Design the last gear of a robot's forearm drive, 1,500 a year. It sits on the end of a hollow shaft, in oil, and turns it at up to 170°/s with 1,200 N m rated and 2,600 N m peak. Backlash should be 0.04 mm.

Measure from the shaft's end face, outward positive. The shaft is 120.02 mm across up to that face, which has twelve M10 threads on a 94 mm circle and an O-ring just inside them. A bearing's shim, which the gear must clamp, lies at −7. A cable tube of 70.04 mm is pressed into the gear's middle. The mating pinion has 12 teeth of module 2.5, 20°, shifted by +0.4, from −8 to +44, with its axis 141.25 mm away. The casing's floor is at −8, and another gear passes over this one at +44.

The centre distance gives 2 × 141.25 / 2.5 − 12 = 101 teeth, shifted by −0.4. With 12 and 101 teeth, every tooth meets every other, which evens out wear.

The rim is 45 mm wide, from −4 to +41, clear of floor and upper gear. Rated torque puts 9.5 kN on the teeth and about 1,330 MPa on the flanks before load factors. That needs a hard surface, so the wheel is 16MnCr5, turned, hobbed and case-hardened. Flanks and seats are then ground, which also brings the backlash down to 0.04 mm.

A short skirt slips over the shaft, centres the wheel and presses on the shim. Twelve M10 screws of class 12.9 carry the torque by friction: 12 × 45 kN × 0.12 × 0.047 m = 3.0 kN m, above the peak. The web is 20 mm thick under their heads and lies 21 mm below the rim's face, so the heads stay well clear of the gear above.

The model, in CadQuery:

```python
"""Tube wheel. The shaft's end face lies on z = 230, and z points outward."""

import math
import cadquery as cq

SLIP = 0.04  # off the size of what slides in
SEAT_FIT = 0.024  # of a bearing's ring on its shaft or in its bore
SHIM = 1  # chosen from 0.5 to 1.5, to set the preload of a pair of taper bearings
LEAD = 0.8  # lead-in chamfers
CLEAR = {3: 3.4, 4: 4.5, 5: 5.5, 6: 6.6, 8: 9, 10: 11, 12: 13.5, 16: 17.5, 20: 22, 24: 26}
TUBE_REAR_BEARING = (120, 165, 29)  # bore, outer diameter, width
CABLE_TUBE_SEAL = (70, 90, 10)
CASE_FLOOR = 222
GROUND_PLAY, MOTOR_PLAY = 0.04, 0.12  # backlash of a mesh with ground flanks, and of a motor's pinion
# module, pinion, wheel, shift, backlash
STAGES_4 = (2.5, 12, 101, 0.4, GROUND_PLAY), (1.5, 13, 124, 0.4, MOTOR_PLAY)  # from the tube back to the motor
TUBE_END = 230
TUBE_WHEEL_BOLTS = (47, 12, 10)  # radius, count, thread


def teeth(module, count, shift, thinned, z):
    """Involute teeth of 20 degrees as a hob leaves them, the first one on +x."""
    pitch, angle = module * count / 2, math.radians(20)
    base, tip, root = pitch * math.cos(angle), pitch + module * (1 + shift), pitch - module * (1.25 - shift)
    half = (math.pi * module / 2 + 2 * shift * module * math.tan(angle) - thinned) / 2
    depth = pitch - root
    corner = half + depth * math.tan(angle)
    form = math.hypot(root, depth / math.tan(angle))
    foot = [(math.hypot(root, s), (corner + s) / pitch - math.atan2(s, root)) for s in (0, 0.6 * depth / math.tan(angle), depth / math.tan(angle))]
    flank = [(r, half / pitch + math.tan(angle) - angle - math.tan(math.acos(base / r)) + math.acos(base / r)) for r in (form + (tip - form) * t for t in (0.65, 1))]
    row, edges = foot + flank, []

    def side(k, way):
        turns = [(r, math.tau * k / count + way * t) for r, t in row]
        return [cq.Vector(r * math.cos(a), r * math.sin(a), z) for r, a in turns]

    for k in range(count):
        up, down, following = side(k, -1), side(k, 1), side((k + 1) % count, -1)
        edges += [
            cq.Edge.makeThreePointArc(up[0], up[1], up[2]),
            cq.Edge.makeThreePointArc(up[2], up[3], up[4]),
            cq.Edge.makeLine(up[4], down[4]),
            cq.Edge.makeThreePointArc(down[4], down[3], down[2]),
            cq.Edge.makeThreePointArc(down[2], down[1], down[0]),
            cq.Edge.makeLine(down[0], following[0]),
        ]
    return cq.Wire.assembleEdges(edges)


def tip_r(module, count, shift):
    return module * (count / 2 + 1 + shift)


TUBE_WHEEL_WEB = 250
LAY_PINION_END = 274

module, _, count, shift, backlash = STAGES_4[0]
seat, bore = (TUBE_REAR_BEARING[0] + SEAT_FIT + SLIP) / 2, CABLE_TUBE_SEAL[0] / 2
tip, start, end = tip_r(module, count, -shift), CASE_FLOOR + 4, LAY_PINION_END - 3
core = tip - 2.25 * module - 1

# the turned body, up to the core of the toothed rim
wheel = (
    cq.Workplane("XZ")
    .polyline([
        (bore, TUBE_END + LEAD),
        (bore + LEAD, TUBE_END),
        (seat, TUBE_END),
        (seat, CASE_FLOOR + SHIM + LEAD),
        (seat + LEAD, CASE_FLOOR + SHIM),
        (seat + 9, CASE_FLOOR + SHIM),
        (seat + 11, start),
        (core, start),
        (core, end),
        (110, end),
        (106, TUBE_WHEEL_WEB),
        (bore + LEAD, TUBE_WHEEL_WEB),
        (bore, TUBE_WHEEL_WEB - LEAD),
    ])
    .close()
    .revolve(360, (0, 0, 0), (0, 1, 0))
)

# screw holes through the web
bolt_r, bolt_count, bolt_m = TUBE_WHEEL_BOLTS
holes = (
    cq.Workplane("XY", origin=(0, 0, TUBE_END - 1))
    .polarArray(bolt_r, 180 / bolt_count, 360, bolt_count)
    .circle(CLEAR[bolt_m] / 2)
    .extrude(TUBE_WHEEL_WEB - TUBE_END + 2)
)
wheel = wheel.cut(holes)

# the toothed rim
rim = cq.Solid.extrudeLinear(
    teeth(module, count, -shift, backlash / 2, start),
    [cq.Wire.makeCircle(core, cq.Vector(0, 0, start), cq.Vector(0, 0, 1))],
    cq.Vector(0, 0, end - start),
)

result = wheel.union(cq.Workplane(obj=rim))
```
